- The pin carries one side roller that steers a stacker crane along its rail, and lets a fitter set that roller against the rail without play.
- It stands on a flat steel plate (datum) with an M12 thread.
- The roller's ball bearing has a 20 mm bore and is 14 mm wide; its near face must lie 48 mm from the plate.
- A washer 30 mm across and 6 mm thick closes the far side.
- The roller's axis must shift 1.5 mm either way from the thread's axis, and be set from the side with a hand tool.
- Side load 0.5 kN at the bearing's middle, 55 mm from the plate.
- Indoors, dry. 240 a year.

An eccentric pin does both jobs in one piece. The body is 28 mm in diameter and 48 mm long, then steps down to 20 mm for the bearing. That seat is 13.5 mm long, half a millimetre shorter than the bearing, so the washer clamps the inner ring and not the pin.

The 12.5 mm screw hole runs through 1.5 mm off the axis. Turning the pin therefore moves the roller, and tightening the M12 screw locks it. At the bearing seat 2.25 mm of wall remains on the thin side. A blind 4.5 mm hole in the body takes a hook spanner.

The load tilts the pin with 0.5 x 55 = 27.5 N m. A screw pulled to 30 kN keeps the foot shut up to about 30 x (3.5 - 1.5) = 60 N m. C45 bar is turned in two chuckings; the two holes are drilled in a jig.

The model, in FreeCAD:

```python
"""Roller pin."""

import FreeCAD as App
import Part
from FreeCAD import Vector

BACK, UP = Vector(0, 1, 0), Vector(0, 0, 1)
DOWN = -UP

HEAVY_WASHER = (13, 30, 6)
DRILL_POINT = 0.3  # length of a 118 degree point, in diameters
LEAD_IN = 0.5
BEARING_6204 = (20, 47, 14)
ROLLER_NECK = 48
ROLLER_PIN, ROLLER_PIN_BORE, ROLLER_THROW, SPANNER_HOLE = [(28, ROLLER_NECK), (20, 13.5)], 12.5, 1.5, 4.5
SPANNER_SPOT = Vector(0, -ROLLER_PIN[0][0] / 2, ROLLER_NECK / 3)
ROLLER_GRIP = ROLLER_NECK + BEARING_6204[2] + HEAVY_WASHER[2]
CLEAR = 1  # overrun of the cutters outside the pin


def turned(outside):
    """A solid turned about Z from its (radius, z) outline, which starts and ends on the axis."""
    points = [Vector(r, 0, z) for r, z in outside]
    return Part.Face(Part.makePolygon(points + points[:1])).revolve(Vector(0, 0, 0), UP, 360)


def blind_hole(d, start, way, depth):
    hole = Part.makeCylinder(d / 2, depth + CLEAR, start - way * CLEAR, way)
    point = Part.makeCone(d / 2, 0, DRILL_POINT * d, start + way * depth, way)
    return hole.fuse(point)


(neck_d, neck_length), (end_d, end_length) = ROLLER_PIN
top = neck_length + end_length

pin = turned([
    (0, 0),
    (neck_d / 2 - LEAD_IN, 0),
    (neck_d / 2, LEAD_IN),
    (neck_d / 2, neck_length - LEAD_IN),
    (neck_d / 2 - LEAD_IN, neck_length),
    (end_d / 2, neck_length),
    (end_d / 2, top - LEAD_IN),
    (end_d / 2 - LEAD_IN, top),
    (0, top),
])
pin = pin.cut(Part.makeCylinder(ROLLER_PIN_BORE / 2, ROLLER_GRIP + CLEAR, Vector(0, ROLLER_THROW, ROLLER_GRIP), DOWN))
pin = pin.cut(blind_hole(SPANNER_HOLE, SPANNER_SPOT, BACK, SPANNER_HOLE))

result = pin
Part.show(result)
```
